Where a 1.9 mm harness comes out of a camera's hollow tilt shaft, which turns through 120°, this fixed part must shield it from the moving end and send it straight down. With x from the pan axis toward the arm and angles about the tilt axis (0° to the rear, 90° up), the shaft has a 9 mm bore and ends at x = 57.8; its retaining ring sweeps a radius of 9.1 mm. The harness is gripped inside the shaft up to x = 37. Round the shaft stands the frame's hub, of 14.1 mm radius up to x = 54.9, and on it lies a keeper of 13.8 mm radius, up to x = 55.9, with screw heads at radius 15.2, −47 and 133°. The frame's face at x = 54.6 offers an M2.5 thread at 43° and a 2.05 mm hole at 223°, both at radius 17.4. The hole opens at x = 52.8 into a track where a flag turns with the shaft, so nothing may reach through it. The arm's outer wall begins at x = 61.1. The harness is threaded first, plug and all. 20,000 are needed yearly.

Depth is the tight dimension: from the shaft's end to the wall there are 3.3 mm, and the harness takes 1.9. So the disc over the shaft is only 0.8 mm thick and stands 0.3 mm off it. The harness then ends at x = 60.8, just inside the wall. At 21 mm across, the disc also covers the retaining ring.

A tube, 8 mm outside at its tip, reaches into the bore to x = 48, with 0.4 to 0.5 mm of air round it. The harness lies loose in the tube's 6.2 mm bore, so the twist spreads from the grip to the lip, over some 20 mm: 11 in the open shaft and the rest in the tube.

A strap 6.4 mm wide runs at 43°, square to the keeper's screws, and steps over the keeper to two feet. One has a screw, the other a moulded peg, so a single screw also fixes the angle.

Acetal is slippery and springy. The harness snaps in through a slit of 1.1 mm at the tube's tip, passes a rounded lip and runs down between two ribs 1.6 mm high.

The part in CadQuery (millimetres):

```python
"""Tilt cable guide, drawn about the tilt axis: z is the brief's x, from the pan axis toward the arm; here x runs to the rear and y up. It stands on the frame and bridges the keeper. The harness runs through its tube, over its rounded lip, and down between two ribs."""

import math
import cadquery as cq

DRAFT, SHUT_OFF = 1, 3  # degrees on bosses, and where the halves of a mould slide shut on each other
GUIDE_WALL, GUIDE_SLIT, GUIDE_DRAFT = 0.9, 1.1, 0.6  # the tube's wall, its slit's width at the tip, and its draft in degrees; the harness is pushed in through the slit
TILT_HUB_R = 14.2
TILT_KEEPER_TURN = -47
RIB_X = 54.6
TRACK_X = 52.8
SHAFT_END = 57.8
HARNESS_D = 1.9
TILT_GUIDE_R, TILT_GUIDE_END, TILT_GUIDE_DISC = 4, 48, 10.5  # outside and end of the guide's tube, and its disc over shaft and circlip
TILT_GUIDE_X, TILT_GUIDE_T = SHAFT_END + 0.3, 0.8  # the disc's inner face and thickness
TILT_GUIDE_FOOT, TILT_GUIDE_STRAP, TILT_GUIDE_PEG = 17.4, 6.4, 2  # radius to its screw and its peg, width of the strap between them, and the peg


def tan(degrees):
    return math.tan(math.radians(degrees))


def polar(r, degrees):
    return r * math.cos(math.radians(degrees)), r * math.sin(math.radians(degrees))


def turned(profile):
    """A solid of revolution about z from (r, z) points; a third number rounds that corner."""
    ring = cq.Wire.makePolygon([cq.Vector(p[0], p[1], 0) for p in profile], close=True)
    section = cq.Sketch().face(ring)
    for x, y, r in (p for p in profile if len(p) == 3):
        section = section.reset().vertices(cq.NearestToPointSelector((x, y, 0))).fillet(r)
    return cq.Workplane("XZ").placeSketch(section.reset()).revolve(360, (0, 0, 0), (0, 1, 0))


def wedge(w, d, tip, root, at=(0, 0), draft=DRAFT):
    """A drafted rectangular rib or pocket along z, w by d at its tip."""
    grow = abs(root - tip) * tan(draft)
    return (
        cq.Workplane("XY", origin=(at[0], at[1], tip))
        .rect(w, d)
        .workplane(offset=root - tip)
        .rect(w + 2 * grow, d + 2 * grow)
        .loft(ruled=True)
    )


def guide_slit(reach, tip, root, turn):
    """From a guide's axis outward; toward the tube's springy end it is narrower than the leads."""
    return wedge(reach, GUIDE_SLIT, tip, root, (reach / 2, 0), SHUT_OFF).rotate((0, 0, 0), (0, 0, 1), turn)


TILT_GUIDE_TURN = TILT_KEEPER_TURN + 90
TILT_GUIDE_SCREW, TILT_GUIDE_PIN = (polar(side * TILT_GUIDE_FOOT, TILT_GUIDE_TURN) for side in (1, -1))
TILT_GUIDE_FACE, TILT_GUIDE_SEAT = TILT_GUIDE_X + TILT_GUIDE_T, RIB_X + 1

bore, lean, step, reach = TILT_GUIDE_R - GUIDE_WALL, (TILT_GUIDE_X - TILT_GUIDE_END) * tan(GUIDE_DRAFT), TILT_HUB_R + 0.05, TILT_GUIDE_FOOT + TILT_GUIDE_STRAP / 2
knee, slope = TILT_GUIDE_DISC + 1.5, 1.2
guide = turned([
    (bore, TILT_GUIDE_END, 0.4),
    (TILT_GUIDE_R, TILT_GUIDE_END, 0.4),
    (TILT_GUIDE_R + lean, TILT_GUIDE_X, 0.3),
    (knee, TILT_GUIDE_X),
    (step - 0.05, TILT_GUIDE_X - slope),
    (step, RIB_X),
    (reach + 1, RIB_X),
    (reach + 1, TILT_GUIDE_SEAT),
    (step + TILT_GUIDE_T, TILT_GUIDE_SEAT),
    (step + TILT_GUIDE_T - 0.05, TILT_GUIDE_FACE - slope - 0.3),
    (knee + 0.2, TILT_GUIDE_FACE),
    (bore + lean, TILT_GUIDE_FACE, 1.2),
])

base = cq.Workplane("XY", origin=(0, 0, TILT_GUIDE_END - 1))
height = TILT_GUIDE_FACE - TILT_GUIDE_END + 2
plan = (
    base.circle(TILT_GUIDE_DISC)
    .extrude(height)
    .union(base.slot2D(2 * reach, TILT_GUIDE_STRAP, TILT_GUIDE_TURN).extrude(height))
    .edges("|Z")
    .filter(lambda e: abs(math.hypot(e.Center().x, e.Center().y) - TILT_GUIDE_DISC) < 0.01 and abs(e.Center().y) > 1)
    .fillet(1)
    .cut(base.pushPoints([TILT_GUIDE_SCREW]).circle(2.6 / 2).extrude(height))
)
guide = guide.intersect(plan)
guide = guide.cut(guide_slit(reach, TILT_GUIDE_END, TILT_GUIDE_FACE, TILT_GUIDE_TURN + 90))
for side in (-1, 1):
    guide = guide.union(wedge(TILT_GUIDE_T, 4.5, TILT_GUIDE_FACE + HARNESS_D - 0.3, TILT_GUIDE_FACE, (side * (HARNESS_D + TILT_GUIDE_T + 0.06) / 2, 2.8 - TILT_GUIDE_DISC)))

tip = TRACK_X + 0.1
peg = (
    cq.Workplane("XY", origin=(*TILT_GUIDE_PIN, tip))
    .circle(TILT_GUIDE_PEG / 2)
    .extrude(RIB_X - tip)
    .faces("<Z")
    .chamfer(0.3)
)

result = guide.union(peg)
```
